Two riders of up to 90 kg sit side by side on this cushion. It is fixed in a shallow metal pan, which turns over to become a luggage platform, with the cushion hanging below.

The pan's floor is flat over 884 mm across and 295 mm fore and aft. Turned over, the cushion passes close behind the seat's plastic base: 40 mm above the pan's floor, only the 280 mm nearest the backrest is free. A coated cloth cover, 1 mm thick, is drawn over the cushion and bonded to it. It can't follow undercuts, and we can't sew, yet the seat should look like an upholstered one. It lives outdoors under a roof. 2,000 a year.

Because the cover is bonded on without sewing, the cushion itself has to carry all the shape. It is moulded in foam, with a flat base for the pan.

The base measures 880 x 278 mm, so with 1 mm of cover all round it stays on the pan's flat floor. The sides lean in by 3°. This frees the foam from its mould, and 40 mm up it takes about 2 mm off each side, which helps the cushion past the seat base when the pan turns over.

It is 99 mm high, with a 54 mm radius along the top edges and wide corners. The cloth can stretch over these without folds, and the front edge doesn't press into the riders' legs.

Grooves 3 mm deep imitate the seams: four run fore and aft to mark bolsters and a centre strip, and three short ones cross each seat panel. None has an undercut.

The model, in FreeCAD:

```python
"""Rear cushion."""

import FreeCAD as App
import Part
from FreeCAD import Vector
from math import cos, radians, tan

SIDES = (-1, 1)

VINYL = 1
FLIP_HALF = 450
REAR_BENCH = (140, FLIP_HALF - 9, 100)

depth, half, height = REAR_BENCH
strip, bolster = 52, half - 145


def outline(length, width, r, z):
    """A centred rectangle with round corners at height z."""
    x, y = length / 2 - r, width / 2 - r
    centres = [(x, y), (-x, y), (-x, -y), (x, -y)]
    arcs = [
        Part.makeCircle(r, Vector(cx, cy, z), Vector(0, 0, 1), 90 * i, 90 * (i + 1))
        for i, (cx, cy) in enumerate(centres)
    ]
    edges = []
    for i, arc in enumerate(arcs):
        before = arcs[i - 1]
        start = before.valueAt(before.LastParameter)
        edges += [Part.makeLine(start, arc.valueAt(arc.FirstParameter)), arc]
    return Part.Wire(edges)


def block(length, width, r, height, draft):
    """A drafted block on z = 0 with round corners."""
    inset = height * tan(radians(draft))
    bottom = outline(length, width, r, 0)
    top = outline(length - 2 * inset, width - 2 * inset, r - inset, height)
    return Part.makeLoft([bottom, top], True, True)


def form(w):
    """The plain cushion with its top edge rounded; w gives the room inside a wall."""
    inset = w / cos(radians(3))
    body = block(2 * (depth - inset), 2 * (half - inset), 0.65 * height - inset, height - w, 3)
    top = max(body.Faces, key=lambda face: face.CenterOfMass.z)
    return body.makeFillet(0.55 * height - w, top.Edges)


def seam(y):
    """The tool for a drafted groove that runs fore and aft."""
    low = 2 + VINYL
    high = low + (height + 2) * tan(radians(1))
    x = -(depth + 5)
    profile = Part.makePolygon([
        Vector(x, y - low, -1),
        Vector(x, y + low, -1),
        Vector(x, y + high, height + 1),
        Vector(x, y - high, height + 1),
        Vector(x, y - low, -1),
    ])
    return Part.Face(profile).extrude(Vector(2 * (depth + 5), 0, 0))


# A cushion on z = 0, seamed into two bolsters, a centre strip and two stitched panels.
result = form(VINYL)
core = form(3 + VINYL)
for s in SIDES:
    for y in (strip, bolster):
        result = result.cut(seam(s * y).cut(core))

# The stitched panels' recesses, drawn from the mouth down to the floor
grow = 8 * tan(radians(40)) + VINYL * tan(radians(45 - 40 / 2))
panel = block(10 + 2 * grow, bolster - strip - 32 + 2 * grow, 2 + grow, 8, 40)
panel.rotate(Vector(0, 0, 0), Vector(1, 0, 0), 180)
panel.translate(Vector(0, 0, height - 3 + 8 - VINYL))
panels = [
    panel.translated(Vector(i * depth / 2, s * (strip + bolster) / 2, 0))
    for i in (-1, 0, 1)
    for s in SIDES
]
result = result.cut(panels)

Part.show(result)
```
